A servo moves the throttle of a small two-stroke engine in a drone. It has to be held beside the crankcase, square to the crankcase's flat side.

Datum: that flat side, and the plane, at right angles to it, on which the servo's ears bear.

- Crankcase: two M4 threads, 9 mm deep, 22 mm apart, in a line 16 mm behind the ear plane. One is level with the servo's middle; the other is above it, seen facing the flat side with the ear plane to the right.
- Servo: body 40.4 x 20 mm, its middle 33 mm out from the flat side, long side parallel to the row of threads. It passes through the ear plane and has four M3 holes at 49.5 x 10 mm.
- Servo torque: 0.4 N·m. Mass: 42 g.
- Engine vibration at 150 to 217 Hz must not make it resonate.
- Yearly need: 80.

Two faces at right angles make this a folded angle: a foot on the crankcase and a leg for the servo. I laser-cut it from sheet and fold it once. 5052 takes an inner radius of 4 mm at this thickness, where 6061-T6 would risk cracking.

Vibration sets the thickness. The sheet is 3.04 mm and the leg only 49 mm long, to keep the servo's frequency above the engine's. That should be checked on the running engine.

The width is 66 mm, which leaves 6.5 mm outside the servo's screw holes. The opening is 40.9 x 20.5 mm, a quarter of a millimetre free all round. The foot is 24 mm deep with two 4.5 mm holes, and their edges lie nearly 7 mm from the bend, so folding does not distort them.

CAD program (build123d, mm):

```python
"""Servo bracket. Its foot lies under z = 0, and the servo's ears bear on y = 0; x points down on the engine."""

from build123d import *

SIDES = (-1, 1)
CLEAR_M3 = 3.4
CLEAR_M4 = 4.5
THICK = 3.04
SHEET_BEND_R = 4
CASE_W = 70
SERVO_AT = (-68, 238)
SERVO = (40.4, 20, 36.7)
SERVO_HOLES = (49.5, 10)
BRACKET_W = 66
BRACKET_FOOT = 24
BRACKET_END = 16
BRACKET_HOLE = 16
BRACKET_PITCH = 22


def square(a, b):
    """The four corners of a rectangle about the origin."""
    return [(s * a / 2, t * b / 2) for t in SIDES for s in SIDES]


BRACKET_HOLES = [(-k * BRACKET_PITCH, BRACKET_HOLE) for k in range(2)]
BRACKET_DROP = -SERVO_AT[0] - CASE_W / 2

with BuildPart() as bracket:
    with BuildSketch(Plane.YZ) as side:
        Polygon((0, 0), (0, -BRACKET_DROP - BRACKET_END), (THICK, -BRACKET_DROP - BRACKET_END), (THICK, -THICK), (BRACKET_FOOT, -THICK), (BRACKET_FOOT, 0), align=None)
        fillet(side.vertices().sort_by_distance((THICK, -THICK))[0], SHEET_BEND_R)
        fillet(side.vertices().sort_by_distance((0, 0))[0], SHEET_BEND_R + THICK)
    extrude(amount=BRACKET_W / 2, both=True)
    with BuildSketch(Plane.XZ):
        with Locations((0, -BRACKET_DROP)):
            Rectangle(SERVO[0] + 0.5, SERVO[1] + 0.5)
            with Locations(*square(*SERVO_HOLES)):
                Circle(CLEAR_M3 / 2)
    extrude(amount=-THICK, mode=Mode.SUBTRACT)
    with Locations(*BRACKET_HOLES):
        Hole(CLEAR_M4 / 2, THICK)

result = bracket.part
```
